Low objects that pass under the range sensors of a snake robot should meet a bumper before they meet the foot of a sensor post. One shape has to serve two posts, each a channel 10 mm wide and 8 mm deep along the sensor's aim, with a 3.2 mm hole in its web 4 mm from the back and 8 mm above the foot: on the left post the web faces left, on the middle post it faces right, and to the left of the middle post's web there is room for 17 mm. The sensor starts 14.8 mm above the foot and reaches 29.6 mm forward of the post's back; bumps are light, about 10 N from straight ahead, and four guards are needed a year.

An angle section has one leg to bolt to the web and one to meet the obstacle. I saw 23 mm from a 15 x 15 x 1 mm 6063 angle, cut the level leg to 14 mm and drill two 3.2 mm holes.

The holes are 4 mm from either end and 9 mm above the underside; the screw takes whichever is at the rear. That sets the level leg just below the post's foot. The same piece then fits both posts: on the middle one the level leg runs to the left under the foot, and on the left one, where the piece is turned end for end, it runs to the right under the foot.

At 23 mm it stands 15 mm ahead of the post's front, so on both posts a low object meets it first. The upright leg ends 14 mm above the foot, below the sensor.

The second hole is there for the left post. With the rear hole alone the piece can't be turned: its level leg would lie wholly beside that post, and a narrow object straight ahead would meet the foot, bare over all its 10 mm. Once turned, the level leg points toward the middle guard. At the full 15 mm the two guards would be only 0.5 mm apart; at 14 mm they are about 2 mm clear, and the leg still reaches 3 mm past the foot.

One screw is enough for light bumps. If a hard knock from above or below starts to turn the guard about it, the foot over the level leg stops it, on both posts.

CAD program (build123d, mm):

```python
"""Guard, as it sits on the middle post; on the left post it is turned end for end.

x runs forward from the post's back; z = 0 is the guard's underside, 1 mm below the post's foot.
"""

from build123d import *

M3_CLEAR = 3.2
POST_D = 8
POST_WALL = 1
GUARD_LEG, GUARD_L, GUARD_SCREW_Z = 15, 23, 8
GUARD_LEVEL = 14  # the level leg, cut down so that the two guards clear each other
GUARD_HOLE_XS = (POST_D / 2, GUARD_L - POST_D / 2)  # for the middle post, and for the left one

with BuildPart() as guard:
    with BuildSketch(Plane.YZ):
        Rectangle(GUARD_LEVEL, POST_WALL, align=Align.MIN)
        Rectangle(POST_WALL, GUARD_LEG, align=Align.MIN)
    extrude(amount=GUARD_L)
    with Locations(*[Location((x, 0, POST_WALL + GUARD_SCREW_Z), (90, 0, 0)) for x in GUARD_HOLE_XS]):
        Hole(M3_CLEAR / 2)

result = guard.part
```
